The lower hull of a tracked robot holds its drives and battery between the tracks. Datum: ground level on the centre line, x forward, z up.

- Drive flanges seat on the outer side faces, 430 mm apart, at x 471, z 200: spigot 61.95 mm, four M8 on an 85 mm circle at 45°.
- Track frames bolt to the same faces at x −240 and 90, z 222: four M8 each, 86 × 46 mm. Each joint carries up to 1.4 kN at rest, 90 mm outside the face, and is backed by a cross tube inside.
- The floor carries M5 studs at x −155 and −55, y ±184 (battery, 12 kg), and at x 122 and 298, y ±50 (motor driver).
- An M12 drain sits at x −420.
- The bow plate slopes at 58° and meets the floor at x 516. The stern leans back 10° from x −441. The upper hull closes the rim at z 373.
- Ground clearance at least 100 mm; rain and mud.
- 100 a year.

Water has to stay out, so floor and both sides are one sheet with two bends. Only the ends, the rim and the holes are left to seal. The blank is about 930 × 1,160 mm, laser-cut with every hole in it, so the drive and frame patterns keep their places without a jig.

I use 2 mm S235, which folds and welds easily. The wall need not carry the frames' 126 Nm by bending, because a cross tube backs each joint. The floor lies at z 120, which leaves room below for the drain plug's head.

The ends of the sides are cut to the slopes of bow and stern, so those plates lie flat against them for welding. The drive holes are 62.3 mm, 0.35 mm over the spigot. The M8 holes are 9 mm. Stud holes are 5 mm, for pressed-in studs, so no nut has to be held under the floor.

CAD program (build123d, mm):

```python
"""Tub."""

from math import atan2, cos, degrees, radians, sin, tan
from build123d import *

RIGHT, LEFT = SIDES = (-1, 1)
Z = Vector(0, 0, 1)
HULL_T = 2
TUB_T = 2
SEAM_GAP = 0.2
CLEARANCE = {3: 3.4, 4: 4.5, 5: 5.5, 6: 6.6, 8: 9, 10: 10.5, 12: 13}
SKIRT_BOTTOM = 373
CHIN_SLOPE = 58
NOSE_X = 681
NOSE_Z = 376
TUB_HALF, TUB_BOTTOM, TUB_REAR, STERN_LEAN = 215, 120, -441, 10
TUB_TOP = SKIRT_BOTTOM
BOW_INSET = HULL_T
CROSS_X = (-240, 90)
CROSS_Z = 222
BREATHER_X, BREATHER_THREAD = -420, (12, 1.5, 10)
PAD_SCREWS = (86, 46)
SPROCKET_X = 471
SPROCKET_Z = 200
HOUSING_PILOT = 62
REDUCER_CIRCLE = 85
BATTERY_X = -105
STRAP_X = 50
STRAP_STUD_Y = 184
DRIVER_X = 210
DRIVER_HOLES = (176, 100)


def tand(angle):
    return tan(radians(angle))


def chin_x(z, inset=0):
    return NOSE_X - (NOSE_Z - z) / tand(CHIN_SLOPE) - inset / sin(radians(CHIN_SLOPE))


def stern_x(z):
    return TUB_REAR - (z - TUB_BOTTOM) * tand(STERN_LEAN)


def outward(side, x, out, z):
    return Plane((x, side * out, z), x_dir=(-side, 0, 0), z_dir=(0, side, 0)).location


def lifted(places, by):
    return [place * Pos(0, 0, by) for place in places]


def behind(places, grip):
    return [place * Pos(0, 0, -grip) * Rot(180, 0, 0) for place in places]


def rectangle(length, width):
    return [(-length / 2, -width / 2), (length / 2, -width / 2), (length / 2, width / 2), (-length / 2, width / 2)]


def bolt_circle(diameter, start):
    return [(diameter / 2 * cos(radians(start + 90 * k)), diameter / 2 * sin(radians(start + 90 * k))) for k in range(4)]


def mirrored(corners):
    """The corners of the left side, followed by those of the right."""
    return [*corners, *[(c[0], -c[1], *c[2:]) for c in reversed(corners)]]


PADS = [outward(side, x, TUB_HALF, CROSS_Z) for side in SIDES for x in CROSS_X]
FRAME_SCREWS = behind([pad * Pos(*spot) for pad in PADS for spot in rectangle(*PAD_SCREWS)], TUB_T)
DRIVES = [outward(side, SPROCKET_X, 0, SPROCKET_Z) for side in SIDES]
HOUSING_SCREWS = [drive * Pos(*spot, TUB_HALF) for drive in DRIVES for spot in bolt_circle(REDUCER_CIRCLE, 45)]
BATTERY_STUDS = [Pos(BATTERY_X + x, y, TUB_BOTTOM) for x, y in rectangle(2 * STRAP_X, 2 * STRAP_STUD_Y)]
DRIVER_STUDS = [Pos(DRIVER_X + x, y, TUB_BOTTOM) for x, y in rectangle(*DRIVER_HOLES)]
FLOOR_STUDS = BATTERY_STUDS + DRIVER_STUDS


def sides_of(corners):
    return list(zip(corners, [*corners[1:], corners[0]]))


def outline(corners, plane=Plane.XY):
    """A polygon; a third number rounds that corner."""
    with BuildSketch() as sketch:
        with BuildLine():
            Polyline(*[corner[:2] for corner in corners], close=True)
        make_face()
        for corner in corners:
            if len(corner) > 2 and corner[2]:
                fillet(sketch.vertices().sort_by_distance((*corner[:2], 0))[0], corner[2])
    face = sketch.face()
    return plane * (face if face.normal_at().Z > 0 else -face)


def set_back(corners, normal, distances):
    """The corners of a polygon whose sides are each moved inward by their distance."""
    inward = [normal.cross(b - a).normalized() for a, b in sides_of(corners)]
    moved = []
    for k, corner in enumerate(corners):
        lean = inward[k - 1].dot(inward[k])
        shift = inward[k - 1] * (distances[k - 1] - lean * distances[k]) + inward[k] * (distances[k] - lean * distances[k - 1])
        moved.append(corner + shift / (1 - lean**2))
    return moved


def normal_of(corners):
    return sum((a.cross(b) for a, b in sides_of(corners)), Vector()).normalized()


def fold(thickness, metal, *facets, butts=(), relief=0):
    """Adds a folded sheet. Facets are lists of sharp corners (x, y, z and perhaps a radius) on one of its faces, and metal points from the first
    into the sheet. Each facet is bent from the first one that it shares a side with; its other shared sides, and those against butts, are seams."""
    loops, radii, parents = [], [], []
    for facet in (*facets, *butts):
        loop, radius = [Vector(corner[:3]) for corner in facet], [sum(corner[3:]) for corner in facet]
        parent = next((k for k, other in enumerate(loops) if sum(point in other for point in loop) > 1), None)
        turned = normal_of(loop).dot(metal) > 0 if parent is None else any(side in sides_of(loops[parent]) for side in sides_of(loop))
        loops.append(loop[::-1] if turned else loop)
        radii.append(radius[::-1] if turned else radius)
        parents.append(parent if len(parents) < len(facets) else None)
    normals, flats, solids = [normal_of(loop) for loop in loops], [], []

    def angle(one, other, along):
        return atan2(normals[one].cross(normals[other]).dot(along.normalized()), normals[one].dot(normals[other]))

    def setback(one, a, b):
        other = next((k for k, loop in enumerate(loops) if (b, a) in sides_of(loop)), None)
        if other is None:
            return 0
        reach = thickness * tan(angle(one, other, b - a) / 2)
        return max(2 * reach, -reach) if other == parents[one] or one == parents[other] else max(reach, 0) + SEAM_GAP / 2

    for k, loop in enumerate(loops[: len(facets)]):
        flats.append(set_back(loop, normals[k], [setback(k, a, b) for a, b in sides_of(loop)]))
        plane = Plane(loop[0], z_dir=normals[k])
        corners = [(*tuple(plane.to_local_coords(point))[:2], radius) for point, radius in zip(flats[k], radii[k])]
        solids.append(Solid.extrude(outline(corners, plane), normals[k] * -thickness))
        if k:
            parent = parents[k]
            a, b = next(side for side in sides_of(loops[parent]) if side[::-1] in sides_of(loop))
            along, turn = (b - a).normalized(), angle(parent, k, b - a)
            start, end = flats[parent][loops[parent].index(a)], flats[parent][loops[parent].index(b)]
            start += along * (max((flats[k][loop.index(a)] - start).dot(along), 0) + relief)
            end += along * (min((flats[k][loop.index(b)] - end).dot(along), 0) - relief)
            depth = normals[parent] * -thickness
            section = Face(Wire.make_polygon([start, end, end + depth, start + depth]))
            hinge = Axis(start + depth * 2, along) if turn > 0 else Axis(start - depth, -along)
            solids.append(Solid.revolve(section, abs(degrees(turn)), hinge))
    add(solids[0].fuse(*solids[1:], tol=1e-4))


def fold_channel(thickness, half_width, cheek):
    """Adds a channel with two like cheeks of (x, z) corners; its web lies between their first two."""
    cheeks = [[(c[0], side * half_width, *c[1:]) for c in cheek] for side in SIDES]
    fold(thickness, Z * (cheek[2][1] - cheek[1][1]), mirrored(cheeks[1][:2]), *cheeks)


def holes(diameter, places, depth=None):
    with Locations(*places):
        Hole(diameter / 2, depth)


front_low, front_high = ((chin_x(z, BOW_INSET + TUB_T), z) for z in (TUB_BOTTOM, TUB_TOP))
with BuildPart() as tub:
    fold_channel(TUB_T, TUB_HALF, [(TUB_REAR, TUB_BOTTOM), front_low, front_high, (stern_x(TUB_TOP), TUB_TOP)])
    holes(HOUSING_PILOT + 0.3, lifted(DRIVES, TUB_HALF), TUB_T)
    holes(CLEARANCE[8], HOUSING_SCREWS + FRAME_SCREWS, TUB_T)
    holes(5, FLOOR_STUDS, TUB_T)
    holes(BREATHER_THREAD[0] + 0.3, [(BREATHER_X, 0, TUB_BOTTOM)], TUB_T)

result = tub.part
```
